- Closes the back of a horizontal slot through which a lidar looks out of a robot's base.
- Datum: the lidar's axis; x to the sides, y forward.
- The lidar must see 270 degrees, so nothing may stand ahead of the two lines that run rearward from the datum at 45 degrees.
- Posts that carry the cabinet stand behind the wall, the nearest at x = ±55, y = −94 mm, 14 mm in diameter.
- Slot floor and slot roof: steel sheets 52 mm apart, to be joined to the wall along its whole length. The floor has a 76 mm hole round the datum.
- Side panels: inner faces at x = ±182.8 mm; their slots end at y = −192 mm.
- Splashes and dust. No load from the cabinet.
- Need: 300 a year.

A straight wall between the ends of the side slots would run at y = −192 mm, behind the nearest posts, and leave them out in the splashes. The wall therefore comes forward in the middle and falls back at 45 degrees on both sides, parallel to the limits of view.

A sharp V would come to a point at the lidar itself, so I cut it off with a flat 124 mm wide at y = −71.2 mm. The sloping faces then lie 6.5 mm behind the lines of sight. The flat clears the lidar's hole by 33 mm, and its back clears the nearest posts by about 15 mm.

It is one strip of 1.2 mm DC01, laser cut 52 mm high, with two bends of 45 degrees. Each bend has an inside radius equal to the sheet's thickness. The straight upper and lower edges meet the floor and the roof for welding, and the coating goes on with the complete skirt.

The model, in FreeCAD:

```python
"""Slot wall. The origin lies on the floor under the middle of the robot, 222 mm behind the lidar's axis."""

import math

import FreeCAD as App
import Part
from FreeCAD import Vector

SKIN = 1.2  # panels; every sheet is bent at an inside radius of its thickness
SIDE = 184
SIDE_IN = SIDE - SKIN
SLOT_Z0, SLOT_Z1, SLOT_END = 293, 345, 30
SLOT_WALL_HALF = 62  # the slot's rear wall is a blunt V of 45 degrees, which leaves the lidar 270 degrees
SLOT_WALL_Y = SLOT_END + SIDE_IN - SLOT_WALL_HALF


def rounded(points, radii):
    """The edges of an open line through the points, with an arc of the given radius at each inner corner."""
    edges = []
    start = points[0]
    for before, corner, after, radius in zip(points, points[1:], points[2:], radii):
        u = (corner - before).normalize()
        v = (after - corner).normalize()
        half = u.getAngle(v) / 2
        reach = radius * math.tan(half)
        a, b = corner - u * reach, corner + v * reach
        middle = corner + (v - u).normalize() * (radius / math.cos(half) - radius)
        edges.append(Part.LineSegment(start, a).toShape())
        edges.append(Part.Arc(a, middle, b).toShape())
        start = b
    edges.append(Part.LineSegment(start, points[-1]).toShape())
    return edges


def folded(z, points, t, r=None):
    """The section of a folded sheet: the points run along one face, the metal lies to their left, r is the inside radius."""
    face = [Vector(x, y, z) for x, y in points]
    ways = [(b - a).normalize() for a, b in zip(face, face[1:])]
    lefts = [Vector(-w.y, w.x, 0) for w in ways]
    shifts = [lefts[0], *((a + b) * (1 / (1 + a.dot(b))) for a, b in zip(lefts, lefts[1:])), lefts[-1]]
    back = [p + s * t for p, s in zip(face, shifts)]
    inner = r or t
    outer = inner + t
    turns_left = [a.cross(b).z > 0 for a, b in zip(ways, ways[1:])]
    edges = rounded(face, [outer if left else inner for left in turns_left])
    edges.append(Part.LineSegment(face[-1], back[-1]).toShape())
    edges += rounded(back[::-1], [inner if left else outer for left in turns_left[::-1]])
    edges.append(Part.LineSegment(back[0], face[0]).toShape())
    return Part.Face(Part.Wire(edges))


plan = [(SIDE_IN, SLOT_END), (SLOT_WALL_HALF, SLOT_WALL_Y), (-SLOT_WALL_HALF, SLOT_WALL_Y), (-SIDE_IN, SLOT_END)]
wall = folded(SLOT_Z0, plan, SKIN).extrude(Vector(0, 0, SLOT_Z1 - SLOT_Z0))

result = wall
Part.show(result)
```
